- Closes one end of a vanity and carries the outer slides of three drawers. Two per cabinet, 4,000 a year; one piece should serve either end.
- Datum: inner face, middle of the depth, lower edge.
- Between two legs 388 apart; their outer faces lie 21 outside the datum face.
- Top edge meets the glass at z 480.
- Against the inner face: a 15 mm floor board, z 0 to 15; the end of a rail, z 460 to 480, over the front 54 mm; three slide packers 20 thick and 45 high, centred at z 78.5, 238.5 and 398.5; small glue blocks in the upper corners.
- Load: half of 320 N from one open drawer and half of 100 N from each of the other two.
- Steam and splashes; painted look.

Being flat, painted and held on both long edges, this piece can be MDF: a 15 mm sheet, 388 x 480, sawn, bored, sealed and painted. The dowel holes and the places where legs, floor, rail, packers and blocks are glued on are masked first, as wood glue doesn't hold on paint. The rail's place is masked both front and rear, so that the painted panel still serves either end; the spare one at the rear, with its hole, is sealed and painted once the panel is glued to its legs. It sits 6 mm inside the legs' outer faces, which leaves a shadow line and hides small differences.

Three 6 mm dowels join each edge to its leg, in holes 16 deep. Three more locate the floor. Those in the face go only 10 deep, so a third of the board stays behind them.

The top rail needs one dowel near the front. I bore that hole both front and rear: turned round, the same panel then fits the other end.

Each packer gets two pilot holes, 2.8 mm across and 11 deep, for 4 x 30 screws. After 20 mm of packer the screw enters 10 and stops 5 short of the painted face.

CAD program (CadQuery, mm):

```python
"""End panel. Its inner face lies on x = 0 and looks along +x; z = 0 is the middle of its height, 240 above its lower edge. It is bored alike front and rear, to serve either end."""

import cadquery as cq

DEPTH = 470
HEIGHT = 806
LEG = 41
BOARD = 15
RAIL_T = 20
DRAWER_H = 157
GAP = 3
PIN_D, PIN_L, PIN_IN = 6, 30, 9  # dowels of the boards, and their length in a face
SPARE = 1  # a hole is this much deeper than what goes into it
PILOT = {3.5: 2.5, 4: 2.8}
PACKER_SCREW = (4, 30)
END_PINS, FLOOR_PINS = (-180, 0, 180), (-160, 0, 160)
TOP_PIN_Y = 160
PACKER_SCREWS = (-145, 145)
SIDES = (-1, 1)
IN_Y = DEPTH / 2 - LEG
DOOR_H = 3 * DRAWER_H + 2 * GAP
CASE_H = DOOR_H + GAP
CASE_Z, CASE_MID = HEIGHT - CASE_H, HEIGHT - CASE_H / 2
ROWS = [CASE_Z + DRAWER_H / 2 + row * (DRAWER_H + GAP) for row in range(3)]  # middles of the slide packers
FLAT_Z = HEIGHT - RAIL_T / 2


def pilot(screw, grip):
    """Diameter and depth of the pilot hole for a screw whose head stands grip over the wood."""
    return PILOT[screw[0]], round(screw[1] - grip + SPARE)


end = (
    cq.Workplane("YZ")
    .rect(2 * IN_Y, CASE_H)
    .extrude(-BOARD)
    .pushPoints([(y, (BOARD - CASE_H) / 2) for y in FLOOR_PINS] + [(s * TOP_PIN_Y, FLAT_Z - CASE_MID) for s in SIDES])
    .hole(PIN_D, PIN_IN + SPARE)
    .pushPoints([(y, z - CASE_MID) for y in PACKER_SCREWS for z in ROWS])
    .hole(*pilot(PACKER_SCREW, RAIL_T))
)
for s in SIDES:
    edge = cq.Plane(origin=(-BOARD / 2, s * IN_Y, 0), xDir=(0, 0, 1), normal=(0, s, 0))
    end = (
        end.copyWorkplane(cq.Workplane(edge))
        .pushPoints([(z, 0) for z in END_PINS])
        .hole(PIN_D, PIN_L / 2 + SPARE)
    )

result = end
```
